- Holds a small camera that watches the floor ahead of a mobile robot for guide tape.
- Datum: midpoint between the two foot screws, on the shelf's top face; y rearward, z up, mm.
- Shelf: two M4 screws at x ±9. Its front edge lies at y −15.
- Camera: 28 g, body 30 wide and 26 high. The centre of its flat back is at y −23.4, z 15.7. It looks forward and 20° down, and takes two M3 screws from behind, at ±9 across the middle of its back.
- The lens is 152 above the floor. Its aim must survive door sills.
- Needed: 300 a year, for dry indoor use.

The camera weighs only 28 g, so the angle matters more than strength. The line of sight meets the floor 152/tan 20° = 418 mm ahead. One degree of error moves that point about 23 mm, which the press brake and the camera's calibration can cover.

One strip of 2 mm 5052, 34 mm wide, does the job with a single bend of 70°. The leg leans with the camera's back, so the camera lies flat on it and no wedge is needed. The leg ends 12 mm above the camera's screws. The foot runs 8 mm behind the M4 screws, enough metal round their 4.5 mm holes.

The metal lies behind the camera's back, and the leg leans away from the foot. The M3 screws can therefore be driven from behind, above the foot screws. Laser cutting gives outline and holes in one pass, and the piece is small enough to deburr in a tumbler.

The part in build123d (millimetres):

```python
"""Camera bracket, drawn at its place in the robot: z = 0 is the floor, and the brief's datum lies at (0, -139, 150)."""

import math
from build123d import *

SIDES = (-1, 1)
CLEAR = {2.5: 2.9, 3: 3.4, 4: 4.5, 5: 5.5, 6: 6.6}
LENS_Y = -200
LENS_Z = 152
CAMERA_TILT, CAMERA_LENGTH, CAMERA_SCREW_X = 20, 40, 9
SHEET = 2
SHELF_TOP = 150
CAMERA_FOOT_Y, CAMERA_FOOT_X = -139, 9


def outline(points, plane=Plane.XY, radii=None):
    """A polygon; radii rounds its corners, by their numbers."""
    with BuildSketch(plane) as sketch:
        with BuildLine():
            Polyline(*points, close=True)
        make_face()
        for k, radius in (radii or {}).items():
            fillet(sketch.vertices().sort_by_distance((*points[k], 0))[0], radius)
    return sketch.sketch


def folded(points, t, plane):
    """The section of a bent sheet: one face runs through points, the metal lies to its left, bends have radius t."""
    ways = [(Vector(b) - Vector(a)).normalized() for a, b in zip(points, points[1:])]
    lefts = [Vector(-w.Y, w.X) for w in (ways[0], *ways, ways[-1])]
    far = [Vector(p) + (a + b) * (t / (1 + a.dot(b))) for p, a, b in zip(points, lefts, lefts[1:])]
    radii = {}
    for k in range(1, len(points) - 1):
        radii[k], radii[2 * len(points) - 1 - k] = (2 * t, t) if ways[k - 1].cross(ways[k]).Z > 0 else (t, 2 * t)
    return outline([*points, *[(p.X, p.Y) for p in far[::-1]]], plane, radii)


CAMERA_PLACE = Pos(0, LENS_Y, LENS_Z) * Rot(90 + CAMERA_TILT, 0, 0) * Pos(0, 0, -CAMERA_LENGTH)

middle, lean = CAMERA_PLACE.position, math.radians(CAMERA_TILT)
knee = (middle.Y + (middle.Z - SHELF_TOP) * math.tan(lean), SHELF_TOP)
with BuildPart() as bracket:
    extrude(folded([(middle.Y - 12 * math.sin(lean), middle.Z + 12 * math.cos(lean)), knee, (CAMERA_FOOT_Y + 8, SHELF_TOP)], SHEET, Plane.YZ), 17, both=True)
    with Locations(*[(a * CAMERA_FOOT_X, CAMERA_FOOT_Y, SHELF_TOP) for a in SIDES]):
        Hole(CLEAR[4] / 2, 3)
    with Locations(*[CAMERA_PLACE * Pos(a * CAMERA_SCREW_X, 0, 0) for a in SIDES]):
        Hole(CLEAR[3] / 2, 3)

result = bracket.part
```
